Two gripper jaws slide under a cover plate, and something must keep broth out and food-grade grease in where their posts come through. Seen from the guide's centre, the guide and cover are 80 x 56 mm with 8 mm corners, the 9 x 6 mm posts travel 10 mm either way along lines 15 mm to each side, four M2.5 screws stand at 24 and 24.5 mm, and two 8 mm access holes lie 29.5 mm out along the travel. Between cover and jaw backs there are 1.65 mm, of which a 1 mm liner on the guide takes part, with slots 8.2 mm wide; each jaw's flat back begins 10.3 mm from the centre line, past its teeth, and 1,000 gripper sets are built a year.

The post's slot is open for its whole travel, so I seal on the jaw's flat back, which covers the slot in every position. Food-grade silicone stands steam and stays soft, and compression moulding makes gasket and lips in one piece.

The sheet is 0.5 mm thick, all that the gap leaves it, and is nipped between cover and liner, so it also seals the cover's edge. A sheet of 0.6 mm would have to give way by 0.1, and solid silicone gives way only sideways: over some 3,800 mm² that is 380 mm³, a bulge of about 1.6 mm all along its edges, and four M2.5 screws can't force that. The cover would stand about 0.1 mm too high, and with sheet and lip together still 2 mm high, the lip would press by only about 0.25. Round each slot, 29.8 x 6.6 mm, stands a lip 1.5 mm high. Sheet and lip together are 2 mm, and the gap is 1.65, which presses the lip by 0.35 mm. It is 0.7 mm thick at its root and thins toward the jaw, which keeps the drag low.

The lip's outside begins 11 mm from the centre line, clear of the teeth. It reaches through the liner's slot with 0.1 mm to spare.

The part in build123d (millimetres):

```python
"""Jaw wiper."""

from collections import namedtuple
from functools import cache
from build123d import *

PITCH = {2: 0.4, 2.5: 0.45, 3: 0.5, 4: 0.7, 6: 1, 8: 0.5, 16: 1}  # M8 and M16 are fine threads
CLEAR = {2: 2.4, 2.5: 2.9, 3: 3.4, 4: 4.5, 6: 6.6}
SUNK_HEAD, SUNK_BELOW = 2.24, 0.25  # ISO 10642: head across, in diameters; its top under the surface
GUIDE_W = 80
GUIDE_H = 56
GUIDE_R = 8
GUIDE_SCREW_X = 29.5
GUIDE_HEAD_D = 8
JAW_T = 7
JAW_LIFT = 0.15
JAW_IN = -10
JAW_OUT = 10
POST_L = 9
POST_W = 6
POST_Y = 15
LINER_T = 1
COVER_SCREW = (24, 24.5)
WIPER_T, WIPER_FITTED, WIPER_LIP, WIPER_SQUEEZE = 0.5, 0.5, 0.7, 0.35  # the sheet is as thick as its gap: only the lip is squeezed


def section(points, plane=Plane.XZ):
    """A half section from corners (radius, z); a third number is a chamfer, or a radius if negative."""
    with BuildSketch(plane) as sketch:
        Polygon(*[p[:2] for p in points], align=None)
        for r, z, size in (p for p in points if len(p) == 3):
            corner = sketch.vertices().sort_by_distance((r, z, 0))[0]
            chamfer(corner, size) if size > 0 else fillet(corner, -size)
    return sketch.sketch


Holes = namedtuple("Holes", "places d depth kind sink", defaults=("drilled", 0))


def clearance(places, m, depth, sunk=False):
    return Holes(places, CLEAR[m], depth, "drilled", round(SUNK_HEAD * m + 2 * SUNK_BELOW, 1) * sunk)


def cut(*all_holes):
    """Cuts sets of holes into the part that is being built. Under a blind thread or reamed seat the drill goes on."""
    for holes in all_holes:
        r, above = holes.d / 2, 0.2
        mouth = [(holes.sink / 2 + above, above), (r, r - holes.sink / 2)] if holes.sink else [(r, above)]
        bottom = [(r, -holes.depth)]
        tip = 0
        if "blind" in holes.kind:
            core, on = (r - PITCH[holes.d] / 2, 3 * PITCH[holes.d]) if "thread" in holes.kind else (r - 0.1, 0.5)
            bottom, tip = bottom + [(core, -holes.depth), (core, -holes.depth - on)], 0.6 * core
        tool = Solid.revolve(section([(0, above), *mouth, *bottom, (0, bottom[-1][1] - tip)], Plane.XZ.rotated((0, 0, 40))).face(), 360, Axis.Z)
        with Locations(*holes.places):
            add(tool, mode=Mode.SUBTRACT)


def guide_screw_places(z):
    return [Pos(side * GUIDE_SCREW_X, 0, z) for side in (-1, 1)]


def cover_places(z):
    return [Pos(a * COVER_SCREW[0], b * COVER_SCREW[1], z) for a in (-1, 1) for b in (-1, 1)]


def post_slots(wider=0):
    with BuildSketch() as sketch:
        with GridLocations(0, 2 * POST_Y, 1, 2):
            RectangleRounded(POST_L + JAW_OUT - JAW_IN + 0.8 + 2 * wider, POST_W + 0.6 + 2 * wider, 0.8 + wider)
    return sketch.sketch


@cache
def make_guide_sheet(thickness, wider=0):
    """The cover, the wiper's sheet or the liner. Each jaw is longer than its slot and shuts it in every position."""
    with BuildPart() as sheet:
        with BuildSketch():
            RectangleRounded(GUIDE_W, GUIDE_H, GUIDE_R)
            add(post_slots(wider), mode=Mode.SUBTRACT)
        extrude(amount=thickness)
        cut(clearance(cover_places(thickness), 2.5, thickness), Holes(guide_screw_places(thickness), GUIDE_HEAD_D, thickness))
    return sheet.part


@cache
def make_jaw_wiper():
    """The cover's gasket, z toward the jaws. A lip round each slot presses on the jaw's back, clear of the teeth: it keeps broth out and grease in"""
    with BuildPart() as wiper:
        add(make_guide_sheet(WIPER_T))
        extrude(Pos(0, 0, WIPER_T) * post_slots(WIPER_LIP), WIPER_FITTED + LINER_T + JAW_LIFT + WIPER_SQUEEZE - WIPER_T, taper=10)
        extrude(post_slots(), JAW_T, mode=Mode.SUBTRACT)
    return wiper.part


result = make_jaw_wiper()
```
